A spraying drone's tank holds 100 litres of pesticide or fertiliser and hangs on four load cells that weigh it, also through 4 g landings; 20,000 a year. From the aircraft's centre on the ground (x right as seen from in front, y aft, z up, mm), it needs 22 mm holes for bosses at (±125, −228, 394), 40 mm holes for sockets at (±125, 153, 680) in a face tilted 1.2°, a 25 mm outlet at (0, 205, 136), a 180 mm filler neck at y = 262 up to z = 768, a front recess back to y = −160 for a control box 128 mm wide on bosses at (±50, 332), and 10 mm holes at (±42, 415, 620) for a radar and at (±14, 49, 179) for the bosses of an empty-tank gauge. The battery above must not be touched: its underside is at z = 525, x = ±140, y = −125 to 28. Rear legs, 32 mm thick, run from (±231, 69, 627) to (±361, 498, 19). The blade tips of the lower rear rotors sweep in to (±235, 329, 539).

The battery caps the height in front, so the tank is L-shaped: a low belly under the pack and a tower behind it that carries the filler. The tower's rear corners are slanted to clear the blade tips, by 20 mm, and must not be squared to gain volume. I expect about 106 litres to the brim.

HDPE stands the chemicals. Rotational moulding gives the deep belly and the tower the same 3 mm wall in one hollow piece; a blown tube would thin in the far corners. The mouth and the ports are cut afterwards in a jig.

The belly's top lies about 10 mm under the battery. A flat top could bulge up against it and falsify the weighing, so it has a scoop 22 mm deep, which stiffens it. The back has a shallower one. Main edges are rounded to 24 mm, which helps the powder flow and spares the corners. The floor falls to a sump at the outlet, so that little liquid stays behind.

The part in CadQuery (millimetres):

```python
"""Tank."""

import math
import cadquery as cq

DIHEDRAL = 1.2
FLOOR_Z = 648
REAR_WALL_Y = 134
LEG_D = 32
SHOE_T = 3
SKID_Z = LEG_D / 2 + SHOE_T
FRONT_LEG = [(-211, 634), (-334, SKID_Z)]
BRACE_D = 25
BRACE_Z = 394
CELL_X = 125
CELL_T = 12
TANK_WALL, TANK_R, TANK_BLEND, TANK_TOP, TOWER_Y, NECK_Y, NECK_D, NECK_TOP = 3, 24, 8, 745, 148, 262, 180, 768
POCKET_Y = -160
POD_Z = 270
PUMP_Y = 205
SUMP_Z = 136
SIDES = (-1, 1)


def faceted(facets, inset=0, r=0):
    """The body behind facets (point, outward normal) and their mirror images in x = 0, with rounded edges."""
    core = cq.Workplane("XY").box(4000, 4000, 4000)
    for (x, y, z), (nx, ny, nz) in facets:
        for side in SIDES if abs(nx) > 1e-6 else (1,):
            normal = cq.Vector(side * nx, ny, nz).normalized()
            point = cq.Vector(side * x, y, z) - normal * r
            core = core.cut(cq.Solid.makeCylinder(6000, 6000, point, normal))
    # the outer skin of a shell grown around the core has the rounded edges
    skins = core.solids().shell(r - inset).shells().vals()
    return cq.Workplane(obj=cq.Solid.makeSolid(max(skins, key=lambda skin: skin.Area())))


(LEG_TOP_Y, LEG_TOP_Z), (LEG_FOOT_Y, LEG_FOOT_Z) = FRONT_LEG
BRACE_Y = LEG_TOP_Y + (LEG_FOOT_Y - LEG_TOP_Y) * (BRACE_Z - LEG_TOP_Z) / (LEG_FOOT_Z - LEG_TOP_Z)
CLAMP_H = BRACE_D / 2 + 3.5
CELL_GAP = 4

BOSS_FLANGE = 3
SOCKET_FLANGE = 4
GAUGE_DOWN = 34
TANK_BACK = 415
BELLY_FRONT = BRACE_Y + CLAMP_H + CELL_T + BOSS_FLANGE

# the rear load cells stand on the airframe, which leans by the dihedral
AIRFRAME = cq.Plane(
    (0, REAR_WALL_Y, FLOOR_Z),
    (1, 0, 0),
    (0, -math.sin(math.radians(DIHEDRAL)), math.cos(math.radians(DIHEDRAL))),
)
TANK_SOCKETS = [
    AIRFRAME.toWorldCoords((side * CELL_X, CELL_T + CELL_GAP + SOCKET_FLANGE, 32)).toTuple() for side in SIDES
]
SOCKET_WAY = AIRFRAME.yDir.toTuple()

BELLY = [
    ((0, BELLY_FRONT, 0), (0, -1, 0)),
    ((0, BELLY_FRONT, 345), (0, -1, -0.35)),
    ((0, BELLY_FRONT, 478), (0, -1, 0.6)),
    ((0, -115, 514), (0, -0.01, 1)),
    ((252, NECK_Y, 0), (1, -0.02, 0)),
    ((246, 0, 420), (1, -0.02, 0.42)),
    ((205, BELLY_FRONT, 0), (1, -0.9, 0)),
    ((0, -205, 276), (0, -0.3, -1)),
    ((245, NECK_Y, 243), (0.33, -0.04, -1)),
    ((0, NECK_Y + 10, 0), (0, 1, 0)),
]
TOWER = [
    (TANK_SOCKETS[1], (0, -SOCKET_WAY[1], -SOCKET_WAY[2])),
    ((212, TOWER_Y, 0), (1, -0.6, 0)),
    ((257, NECK_Y, 0), (1, -0.03, 0)),
    ((257, NECK_Y + 8, 0), (1, 0.8, 0)),
    ((0, TANK_BACK, 0), (0, 1, 0)),
    ((0, NECK_Y, TANK_TOP), (0, -0.03, 1)),
    ((0, NECK_Y, TANK_TOP), (0, 0.03, 1)),
    ((245, NECK_Y, 237), (0.33, -0.04, -1)),
    ((245, NECK_Y + 5, 237), (0.33, 0.45, -1)),
]
SUMP = [
    ((0, PUMP_Y, SUMP_Z), (0, -0.02, -1)),
    ((42, NECK_Y, SUMP_Z), (1, -0.02, -0.32)),
    ((0, 20, 196), (0, -0.6, -1)),
    ((0, NECK_Y + 16, SUMP_Z), (0, 1, -0.4)),
    ((0, 0, 290), (0, 0, 1)),
]
POCKET = [
    ((0, POCKET_Y, 0), (0, 1, 0)),
    ((76, POCKET_Y, 0), (1, 0.08, 0)),
    ((0, POCKET_Y, 384), (0, 0.08, 1)),
    ((0, -400, 0), (0, -1, 0)),
    ((0, 0, 100), (0, 0, -1)),
]
SCOOP = [
    ((0, -115, 492), (0, 0.01, -1)),
    ((56, -115, 500), (1, 0.03, -0.6)),
    ((0, 132, 502), (0, 1, -0.6)),
    ((0, -400, 0), (0, -1, 0)),
    ((0, 0, 540), (0, 0, 1)),
]
BACK_SCOOP = [
    ((0, 401, 0), (0, -1, 0)),
    ((50, 401, 0), (1, -0.6, 0)),
    ((0, 401, 560), (0, -0.6, 1)),
    ((0, 401, 340), (0, -0.6, -1)),
    ((0, 460, 0), (0, 1, 0)),
]

GAUGE_PLANE = cq.Plane(SUMP[2][0], (1, 0, 0), (0, 0.6, 1))

# point, direction into the tank, diameter
TANK_HOLES = []
for side in SIDES:
    TANK_HOLES += [
        ((side * CELL_X, BELLY_FRONT, BRACE_Z), (0, 1, 0), 22),  # front load cells
        ((side * 50, POCKET_Y, POD_Z + 62), (0, 1, 0), 22),  # pod mounts
        (GAUGE_PLANE.toWorldCoords((side * 14, GAUGE_DOWN, 0)).toTuple(), (0, 0.6, 1), 10),
        ((side * 42, TANK_BACK, 620), (0, -1, 0), 10),  # of the rear radar
    ]
TANK_HOLES.append(((0, PUMP_Y, SUMP_Z), (0, 0.02, 1), 25))
TANK_HOLES += [(socket, SOCKET_WAY, 40) for socket in TANK_SOCKETS]


def drill(body, holes, depth):
    """Drilled holes with their points."""
    for at, along, d in holes:
        r = d / 2
        tool = (
            cq.Workplane("XZ")
            .polyline([(0, -1), (r, -1), (r, depth), (0, depth + 0.6 * r)])
            .close()
            .revolve(360, (0, 0, 0), (0, 1, 0))
        )
        place = cq.Location(cq.Plane(at, (1, 0, 0), along))
        body = body.cut(cq.Workplane(obj=tool.val().moved(place)))
    return body


def creases(body):
    """The edges at which two faces meet at an angle."""
    shape = body.val()

    def is_crease(edge):
        middle = edge.positionAt(0.5)
        normals = [face.normalAt(middle) for face in edge.ancestors(shape, "Face").Faces()]
        return normals[0].getAngle(normals[-1]) > math.radians(2)

    return body.edges().filter(is_crease)


def tank_body(wall=0):
    body = faceted(TOWER, wall, TANK_R)
    for facets, r in ((BELLY, TANK_R), (SUMP, 18)):
        body = body.union(faceted(facets, wall, r))
        body = creases(body).fillet(TANK_BLEND + wall)
    for facets in (POCKET, SCOOP, BACK_SCOOP):  # the scoops stiffen the belly's top under the battery, and the back
        body = body.cut(faceted(facets, -wall, 10))
    body = creases(body).fillet(TANK_BLEND - wall)
    neck = (
        cq.Workplane("XY", origin=(0, NECK_Y, TANK_TOP - 20))
        .circle(NECK_D / 2 - wall)
        .extrude(NECK_TOP - TANK_TOP + 20)
    )
    body = body.union(neck)
    return creases(body).filter(lambda edge: edge.Center().z < NECK_TOP - 1).fillet(3 + wall)


tank = tank_body().cut(tank_body(TANK_WALL))
result = drill(tank, TANK_HOLES, TANK_WALL + 2)
```
